- First reduction wheel of a servo, beside a warm electric motor. It is the fastest wheel in the train, so noise counts.
- Heights are from the floor of the dish that it turns in, 16 mm across. The output bearing's post, 5.8 mm across and 2.3 high, stands 10.8 mm from the wheel's axis and so reaches 0.1 mm into the dish.
- Motor pinion: brass, 10 teeth, module 0.3, 20°, profile shift +0.4, at 9.0 mm centres, from 0.1 below the floor to 1.9 above. The ratio is 5:1, and scatter may close the centres by 0.09 mm.
- It sits on a brass pinion (module 0.3, profile shift +0.4) whose twelve teeth are turned down to 3.9 mm across, from 0.3 to 1.6 up, with a shoulder at 1.6.
- The next wheel passes overhead at 2.2. This one floats upward by 0.3.
- Motor torque at stall 5.8 mN m; wheel speed 3,900 rpm.
- 50,000 a year.

The tooth force is only 5.8 mN m / 1.5 mm = 3.9 N, so this wheel can be plastic. Acetal is quiet against brass, slides well and comes from the mould with finished teeth. Three gates in a ring keep it round.

Fifty teeth give the 5:1 ratio. A profile shift of -0.6 makes the wheel slightly small, because the pressed-in pinion spreads it and the motor warms it, while the centres may also close. The mesh has 0.135 mm of room at 9.0 mm centres. Scatter takes 0.09, the spread about 0.018 and 40 °C of warming about 0.02 net of the case's own growth, 0.128 in all. A shift of -0.5 would give only 0.105 mm of room, and at worst the teeth would bind by about 0.02 mm. The tips are 15.24 mm across, which leaves 0.38 mm to the wall of the dish and 0.28 mm to the output bearing's post.

At 1.2 mm thick it stands from 0.4 to 1.6 mm above the floor, within the motor pinion's length. With its float taken up it still clears the wheel overhead by 0.3 mm. The socket has twelve grooves, 3.8 mm across, round a 3.2 mm hole. The brass teeth are 0.1 mm tight there and drive by shape.

The part in CadQuery (millimetres):

```python
"""First wheel. z = 0 is its underside, 0.4 above the floor of the dish."""

import math
import cadquery as cq

PRESSURE_ANGLE, SHIFT, BACKLASH = 20, 0.4, 0.015
ACETAL_SHIFT = -0.6  # room for scatter of the centres, the pinion's spread and warmth
WHEEL_BACKLASH = 0.04
FIRST_WHEEL = (0.3, 50, ACETAL_SHIFT, WHEEL_BACKLASH)
FIRST_PINION = (0.3, 12, SHIFT, BACKLASH)
EDGE = 0.1  # the grooves are drawn this far past the stub's tips, then trimmed
ACETAL_PRESS = 0.1
SMALL_STUB = (3.9, 3.2, 0.56)
FIRST_WHEEL_T = 1.2


def tan(degrees):
    return math.tan(math.radians(degrees))


def tip_d(gear):
    module, teeth, shift, _ = gear
    return module * (teeth + 2 + 2 * shift)


def gear_outline(gear):
    """Involute teeth, 2.25 modules deep, the first one on +x."""
    module, teeth, shift, backlash = gear
    pitch_r, tip_r = module * teeth / 2, tip_d(gear) / 2
    root_r, base_r = tip_r - 2.25 * module, pitch_r * math.cos(math.radians(PRESSURE_ANGLE))
    thickness = module * (math.pi / 2 + 2 * shift * tan(PRESSURE_ANGLE)) - backlash

    def involute(r):
        angle = math.acos(min(base_r / r, 1))
        return math.tan(angle) - angle

    def polar(r, angle):
        return r * math.cos(angle), r * math.sin(angle)

    def flank(r, tooth, side):
        angle = 2 * math.pi * tooth / teeth + side * (thickness / 2 / pitch_r + involute(pitch_r) - involute(r))
        return polar(r, angle)

    foot_r = max(root_r, base_r)
    middle_r = (foot_r + tip_r) / 2
    outline = cq.Workplane("XY").moveTo(*flank(root_r, 0, -1))
    for tooth in range(teeth):
        if foot_r > root_r:
            outline = outline.lineTo(*flank(foot_r, tooth, -1))
        outline = (
            outline.threePointArc(flank(middle_r, tooth, -1), flank(tip_r, tooth, -1))
            .threePointArc(polar(tip_r, 2 * math.pi * tooth / teeth), flank(tip_r, tooth, 1))
            .threePointArc(flank(middle_r, tooth, 1), flank(foot_r, tooth, 1))
        )
        if foot_r > root_r:
            outline = outline.lineTo(*flank(root_r, tooth, 1))
        outline = outline.threePointArc(
            polar(root_r, 2 * math.pi * (tooth + 0.5) / teeth), flank(root_r, tooth + 1, -1)
        )
    return outline.close()


def stub_socket(stub, teeth, grip, depth):
    """The grooved hole in a wheel; the stub's tips are that much tight in it."""
    stub_d, pilot_d, groove_w = stub
    groove_l = stub_d - pilot_d
    return (
        cq.Workplane("XY")
        .polarArray(stub_d / 2 + EDGE - groove_l / 2, 0, 360, teeth)
        .rect(groove_l, groove_w)
        .extrude(depth)
        .intersect(cq.Workplane("XY").circle((stub_d - grip) / 2).extrude(depth))
        .union(cq.Workplane("XY").circle(pilot_d / 2).extrude(depth))
    )


wheel = (
    gear_outline(FIRST_WHEEL)
    .extrude(FIRST_WHEEL_T)
    .cut(stub_socket(SMALL_STUB, FIRST_PINION[1], ACETAL_PRESS, FIRST_WHEEL_T))
)

result = wheel
```
